- Stops the flat end of a robot's cabinet from buckling or drumming when someone leans on it.
- The wall is 1.52 mm steel, flat for 480 mm between two rolled corners of R60. The rib goes across it on the inside.
- Free height at the front wall: from 138 to 242 mm above the sheet's lower edge, under a screen. At the rear wall it is from 138 to 212 mm, under the nuts of the filter fans.
- Depth available behind the sheet: 30 mm.
- Load: 200 N in the middle, with less than 1 mm of give.
- It is painted together with the wall, and must add no visible mark or fixing outside.
- 100 a year.

A closed tube gives much stiffness for little depth and weight, and its flat side lies on the sheet for short stitch welds along its edges. On 1.52 mm sheet even short stitches leave faint marks outside, so these are filled and sanded flush before painting. I take stock square tube, 15.875 with a 1.6 wall, in S235. The only work is sawing it to length.

It is 470 long, so it ends 5 mm short of each rolled corner. The corners are stiff and act as its supports.

With 200 N in the middle, the tube alone gives 200 × 470³ / (48 × 210,000 × 2,950) = 0.70 mm, inside the limit. The stress is 23,500 / 372 = 63 MPa. A band of the bare sheet 100 mm wide has a second moment of only 29 mm⁴, about a hundredth of the tube's.

The tube uses about half of the 30 mm depth. It has no holes or handing, so the same piece goes behind both end walls.

The part in CadQuery (millimetres):

```python
"""Shell rib, drawn upright along Z and centred on the origin; on the wall it lies across."""

import cadquery as cq

RIB = 15.875
RIB_WALL = 1.6
RIB_CORNER = 2
SHELL_RIB = 470

bore = (
    cq.Workplane("XY")
    .rect(RIB - 2 * RIB_WALL, RIB - 2 * RIB_WALL)
    .extrude(SHELL_RIB / 2, both=True)
    .edges("|Z")
    .fillet(RIB_CORNER - RIB_WALL)
)

result = (
    cq.Workplane("XY")
    .rect(RIB, RIB)
    .extrude(SHELL_RIB / 2, both=True)
    .edges("|Z")
    .fillet(RIB_CORNER)
    .cut(bore)
)
```
